Holding a glass pane in the door of a vacuum oven, this part presses it onto its seal while the chamber is at atmosphere. During a run, air pressure does that. Datum: the window's middle and the seat on the door plate.
- Pane: tempered glass, 335 mm square, 12 mm thick, with a 1.5 mm silicone pad on top that is open 279 mm square.
- The pane must go down until its rubber cord is squeezed 1.3 mm. Its underside is then 1.5 mm above the seat, on a silicone cushion.
- Eight M6 studs, 25 mm long, stand 173.2 mm from the middle on each side, 95 mm either way along it. Spacers round them, 10 mm in diameter, end 14.8 mm above the seat. Nuts are 5.2 mm high.
- View: over 200 mm square.
- A sheet-metal tunnel, 292 mm square, leads from the door's cover toward the pane. The gaps round its end should not show.
- Door ribs leave 391 mm square.
- Up to 220 °C.
- 150 a year.

Glass breaks where hard metal presses on one spot, so the frame should push evenly through the pad and stop on the spacers, whatever the nuts' torque.

A flat ring does this. I cut it by laser from 3.42 mm stainless 304, which stands the heat uncoated. On the studs, spacer, ring and nut add up to 14.8 + 3.42 + 5.2 = 23.4 mm of the 25 mm, so every nut gets its full thread.

The opening is 241 mm square, above the 200 mm asked. The ring is then 63.5 mm wide, which helps it stay straight over the 190 mm between studs. It also reaches 25 mm inside the tunnel's outline, so a user sees the ring and not the door's interior.

Outside it is 368 mm square. That leaves 7.3 mm of metal beyond the stud holes and 11 mm to the ribs.

The eight holes are 7 mm, which allows each welded stud to stand 0.5 mm off, and still smaller than the spacers they rest on.

The model, in OpenSCAD:

```openscad
// Window frame. Its underside is on z = 0, which is 14.8 above the seat, on the spacers' ends.

$fn = 96;

GA10 = 3.42;
M6_CLEAR = 6.6;

FRAME_SIGHT = 241;
PANE = 335;
FRAME_W = 368;
SLEEVE_D = 12;
STUD_AT = (PANE + SLEEVE_D) / 2 - 0.3;

function pair(half) = [-half, half];
function grid(xs, ys) = [for (x = xs, y = ys) [x, y]];

WINDOW_STUDS = concat(grid(pair(STUD_AT), pair(95)), grid(pair(95), pair(STUD_AT)));

// Drills along z, to subtract: depth is shared out to both sides of each point.
module holes(d, points, depth = 8) {
    for (p = points)
        translate(p)
            cylinder(d = d, h = depth, center = true);
}

module rounded_square(size, r) {
    offset(r = r)
        square(size - 2 * r, center = true);
}

module square_ring(outside, inside, r, thick) {
    linear_extrude(height = thick)
        difference() {
            rounded_square(outside, 10);
            rounded_square(inside, r);
        }
}

difference() {
    square_ring(FRAME_W, FRAME_SIGHT, 6, GA10);
    holes(M6_CLEAR + 0.4, WINDOW_STUDS);
}
```
